- Main structure of a small quadcopter; everything bolts to it. 5,000 a year, outdoors.
- Datum: craft centre, x forward, y left.
- Motors on top at (±53, ±53): M2 threads 2 mm deep on a 9 mm circle, on the x and y directions. M2 x 3 screws, heads 3.5 x 1.3 mm, to be shielded. A 4 mm clip turns below each motor, on a shaft end 1.5 mm long.
- M2 posts at (21, ±9.3) and (-24.5, ±10).
- Circuit boards: M2 on 25.5 and 20 mm squares.
- Two upright camera frames drop in with 5 x 2 mm tabs, centred at (29, ±8), total play 0.1 mm.
- Motor plugs, 5.54 x 2.3 mm plus a 0.45 mm key on the inboard side, enter from below at (±4.5, ±13.4).
- A 15 x 1.5 mm battery strap passes through, inboard of the plugs.
- Each motor lifts 4 N. A 70 N knock from below at one motor must not bend it. Propeller wash should pass freely.

The 70 N knock sizes the arms. I rout the plate from 3 mm 7075-T6 and keep each arm 5 mm wide, so that it blocks little wash. A bare arm, 55 mm from motor to deck corner, would see 70 × 55 / 7.5 = 513 MPa, above yield. A slanting brace meets it 27.5 mm from the motor, where the stress is 70 × 27.5 / 7.5 = 257 MPa with or without it. From there inward the two share the load. The beam is shorter and wider than the brace and by my estimate keeps about four fifths, so the deck corner sees about 0.8 × 513 = 410 MPa. That is below the yield of about 470 MPa, but not by much. The triangle between beam and brace stays open, and the motor plugs pass through it. Their inner sides come to x = ±1.73. An edge at ±1.7 would clear them by only 0.03 mm, less than routing can hold, so I put it at ±1.4, which gives 0.33 mm and leaves a 2.8 mm rib between the triangles.

Each motor pad is hollowed 2 mm from below. The 1 mm floor gives an M2 x 3 screw its full 2 mm of thread, and the 1.3 mm head stays inside the hollow. A 4.8 mm centre hole clears the clip.

The frame slots are 5.1 x 2.1 mm, with corner reliefs because a round cutter leaves no square corner. The strap gets two 16 x 2 mm slots at y = ±8. Three windows lighten the deck.

CAD program (build123d, mm):

```python
"""Bottom plate."""

import math
from build123d import *

M2_CLEAR = 2.2
MOTOR_XY, ARM_ANGLE = 53, 45
ARM_LENGTH = MOTOR_XY / math.cos(math.radians(ARM_ANGLE))
PLATE_T = 3
BEAM_W, BRACE_END, SIDE_NOTCH = 5, 47.5, 19.5
MOTOR_PAD = [(-10.5, BEAM_W / 2, 4), (-5.5, 6.8, 2), (0, 5.2, 6), (5.5, 7.2, 1.5), (9.5, 3.5, 6)]  # u from the motor, v, radius
PAD_TIP, PAD_TIP_R, BUMPER_HOLE_AT, BUMPER_HOLE_D = 13.8, 2.5, 7.5, 3
NOSE = [(23, 4.8, 1.2), (34.6, 4.8, 1.5), (34.6, 11.2, 2.5), (16, 12.5, 1.2)]
TAIL = [(-16, 12.5, 1.2), (-25.5, 14, 2.5), (-31.5, 8, 2), (-20, 2.5, 2)]
ARM_WINDOW = [(1.4, 11.2, 0.9), (7.7, 11.2, 0.9), (26, 29.5, 0.8), (1.4, 15.6, 0.9)]  # the edge at x = 1.4 clears the motor plug by 0.33
MOTOR_PCD, CLIP_HOLE_D = 9, 4.8  # standard 9 mm motor mount, four M2
STACK, SPARE = 25.5, 20  # standard 25.5 x 25.5 and 20 x 20 board patterns, M2
STRAP_Y, STRAP_SLOT_L, STRAP_SLOT_W = 8, 16, 2  # for a battery strap up to 15 x 1.5, inboard of the motor plugs
DECK_WINDOWS = [(0, 14, 9), (15, 9, 10), (-13, 7, 8)]  # x, length, width; they save weight under the board
DECK_WINDOW_R = 3
POCKET_DEPTH, POCKET_TIP = 2, 12.2  # each motor pad is hollowed from below, which also shields the screw heads
MOTOR_POCKET = [(-5.6, 5.8, 1.8), (0, 4.2, 6), (5.2, 6, 1.6), (8.7, 2.8, 6)]
FRONT_POST, REAR_POST = (21, 9.3), (-24.5, 10)
CAGE_T, CAMERA_W = 2, 14  # standard 14 mm nano camera bay
CAGE_Y = (CAMERA_W + CAGE_T) / 2
LOW_TAB = (26.5, 31.5)
RELIEF_D = 1.1
LOW_TAB_PLAY = 0.1
MOTORS = [(-1, -1, 266), (1, -1, 278), (-1, 1, 213), (1, 1, 201)]  # sign of x, sign of y, angle of the rotor
SIDES = (-1, 1)


def on_arm(u, v, sx=1, sy=1):
    c, s = math.cos(math.radians(ARM_ANGLE)), math.sin(math.radians(ARM_ANGLE))
    return sx * (u * c - v * s), sy * (u * s + v * c)


def flipped(corners, sx=1, sy=1):
    """The corners mirrored, still running anticlockwise."""
    return [(sx * x, sy * y, r) for x, y, r in corners][::sx * sy]


def both_sides(corners):
    return corners + flipped(corners, sy=-1)


def rounded(corners):
    """A sketch through corners (x, y, radius)."""
    with BuildSketch() as sketch:
        with BuildLine():
            FilletPolyline(*[c[:2] for c in corners], radius=[c[2] for c in corners], close=True)
        make_face()
    return sketch.sketch


def square(pitch):
    return [(sx * pitch / 2, sy * pitch / 2) for sx, sy, _ in MOTORS]


POSTS = [(x, s * y) for x, y in (FRONT_POST, REAR_POST) for s in SIDES]
MOTOR_CENTRES = square(2 * MOTOR_XY)
MOTOR_BOLTS = [(x + dx * MOTOR_PCD / 2, y + dy * MOTOR_PCD / 2) for x, y in MOTOR_CENTRES for dx, dy in ((1, 0), (0, 1), (-1, 0), (0, -1))]


def low_tab_slots():
    length, width = LOW_TAB[1] - LOW_TAB[0] + LOW_TAB_PLAY, CAGE_T + LOW_TAB_PLAY
    with BuildSketch() as sketch:
        with Locations(*[(sum(LOW_TAB) / 2, s * CAGE_Y) for s in SIDES]):
            Rectangle(length, width)
            with GridLocations(length - RELIEF_D, width, 2, 2):
                Circle(RELIEF_D / 2)  # the cutter's corner reliefs
    return sketch.sketch


def motor_pocket():
    """Under the motor of an arm that lies along +x."""
    side = [(ARM_LENGTH + u, v, r) for u, v, r in MOTOR_POCKET]
    return rounded([*[(u, -v, r) for u, v, r in side], (ARM_LENGTH + POCKET_TIP, 0, 1.6), *side[::-1]])


arm = [*[(*on_arm(ARM_LENGTH + u, -v), r) for u, v, r in MOTOR_PAD], (*on_arm(ARM_LENGTH + PAD_TIP, 0), PAD_TIP_R),
       *[(*on_arm(ARM_LENGTH + u, v), r) for u, v, r in MOTOR_PAD[::-1]], (*on_arm(BRACE_END, BEAM_W / 2), 2)]
with BuildPart() as plate:
    extrude(rounded(both_sides([*NOSE, *arm, (0, SIDE_NOTCH, 1.2), *flipped(arm, sx=-1), *TAIL])), PLATE_T)
    for sx, sy, _ in MOTORS:
        extrude(rounded(flipped(ARM_WINDOW, sx, sy)), PLATE_T, mode=Mode.SUBTRACT)
    extrude(low_tab_slots(), PLATE_T, mode=Mode.SUBTRACT)
    with BuildSketch():
        with GridLocations(0, 2 * STRAP_Y, 1, 2):
            SlotOverall(STRAP_SLOT_L, STRAP_SLOT_W)
        for x, length, width in DECK_WINDOWS:
            with Locations((x, 0)):
                RectangleRounded(length, width, DECK_WINDOW_R)
    extrude(amount=PLATE_T, mode=Mode.SUBTRACT)
    with BuildSketch():
        with PolarLocations(0, len(MOTORS), start_angle=ARM_ANGLE):
            add(motor_pocket())
    extrude(amount=POCKET_DEPTH, mode=Mode.SUBTRACT)
    with Locations(*MOTOR_BOLTS, *POSTS, *square(STACK), *square(SPARE)):
        Hole(M2_CLEAR / 2)
    with Locations(*MOTOR_CENTRES):
        Hole(CLIP_HOLE_D / 2)
    with Locations(*[on_arm(ARM_LENGTH + BUMPER_HOLE_AT, 0, sx, sy) for sx, sy, _ in MOTORS]):
        Hole(BUMPER_HOLE_D / 2)

result = plate.part
```
